A tap's swinging spout is kept from lifting out of the body by this piece. Heights in millimetres from the shoulder of the body's neck.
- Neck: M26 x 1 male thread, ending at 7; the shoulder is 31 across.
- On top of the neck lies a plastic bearing ring, 24.8 across, from 7 to 10, slit to spring into a groove of the spout. It turns with the spout and must never be pinched.
- The spout's column, 20.5 across, rises from the ring's top and keeps that width up to 24.
- Lift: up to 190 N if the outlet is blocked at 6 bar.
- The spout swings daily; the piece must not work loose, yet must come off for new seals.
- Water may stand in the thread. Antique ornament outside.
- 12,000 a year.

Because the thread may stand wet, this is brass CC754S. The diamond pits around the outside are formed by four slides in the wax die, so it is investment cast, then bored and tapped.

It screws down hard on the neck's shoulder. From there the underside of its lip is at 10.1, so the bearing ring always keeps 0.1 of play however tight the collar is. The lip is 2.1 thick and overlaps the ring's flange by 2 all round, ample for 190 N. Its 20.8 bore clears the column by 0.15.

Above the tapped length the bore stays at 25, which closes around the 24.8 flange and keeps the slit ring from spreading off the spout. At 30 across the collar sits just inside the shoulder. Low-strength thread compound stops the swivel from unscrewing it; a strap wrench can still undo it.

The part in CadQuery (millimetres):

```python
"""Collar. Heights run from 64 below the neck's shoulder, which is at NECK_Z."""

import cadquery as cq

NECK_Z = 64
NECK_THREAD = 26
NECK_TOP = 71
COLLAR_D, COLLAR_H, COLLAR_BORE = 30, 12.2, 20.8
COLLAR_PITS, COLLAR_PIT_ROWS, COLLAR_PIT_STEP = 24, 4, 3.1
RING_T = 3
RING_PLAY = 0.1
SHOULDER_Z = NECK_TOP + RING_T


def diamond(length, width, depth):
    """A pyramid that cuts a diamond-shaped pit."""
    # x points out of the wall, z up it; the pit is 1.2 width by 1.2 length at the wall and widens on outwards
    out = 0.2 * depth
    half_width, half_length = 1.2 * 0.6 * width, 1.2 * 0.6 * length
    mouth = [cq.Vector(out, half_width, 0), cq.Vector(out, 0, half_length),
             cq.Vector(out, -half_width, 0), cq.Vector(out, 0, -half_length)]
    tip = cq.Vector(-depth, 0, 0)
    outlines = [mouth] + [[a, b, tip] for a, b in zip(mouth, mouth[1:] + mouth[:1])]
    faces = [cq.Face.makeFromWires(cq.Wire.makePolygon(points, close=True)) for points in outlines]
    return cq.Solid.makeSolid(cq.Shell.makeShell(faces))


LIP_Z = SHOULDER_Z + RING_PLAY
COLLAR_TOP = NECK_Z + COLLAR_H
COLLAR_CORE_R, COLLAR_TAPPED = NECK_THREAD / 2 - 0.5, NECK_TOP + 1  # the thread's core bore cages the split ring
COLLAR_INSIDE = ((COLLAR_BORE / 2, COLLAR_TOP), (COLLAR_BORE / 2, LIP_Z), (COLLAR_CORE_R, LIP_Z), (COLLAR_CORE_R, COLLAR_TAPPED),
                 (NECK_THREAD / 2, COLLAR_TAPPED), (NECK_THREAD / 2, NECK_Z))


def make_collar():
    r, first = COLLAR_D / 2, NECK_Z + (COLLAR_H - COLLAR_PIT_STEP * (COLLAR_PIT_ROWS - 1)) / 2
    collar = (
        cq.Workplane("XZ")
        .polyline([(r, NECK_Z), (r, COLLAR_TOP - 0.5), (r - 0.5, COLLAR_TOP), *COLLAR_INSIDE])
        .close()
        .revolve(360, (0, 0, 0), (0, 1, 0))
    )
    pit = diamond(6, 1.7, 0.55)
    for row in range(COLLAR_PIT_ROWS):
        pits = (
            cq.Workplane("XY", origin=(0, 0, first + COLLAR_PIT_STEP * row))
            .polarArray(r, 360 / COLLAR_PITS * (row / 2 + 0.25), 360, COLLAR_PITS)
            .eachpoint(lambda loc: pit.moved(loc), True)
        )
        collar = collar.cut(pits)
    return collar


result = make_collar()
```
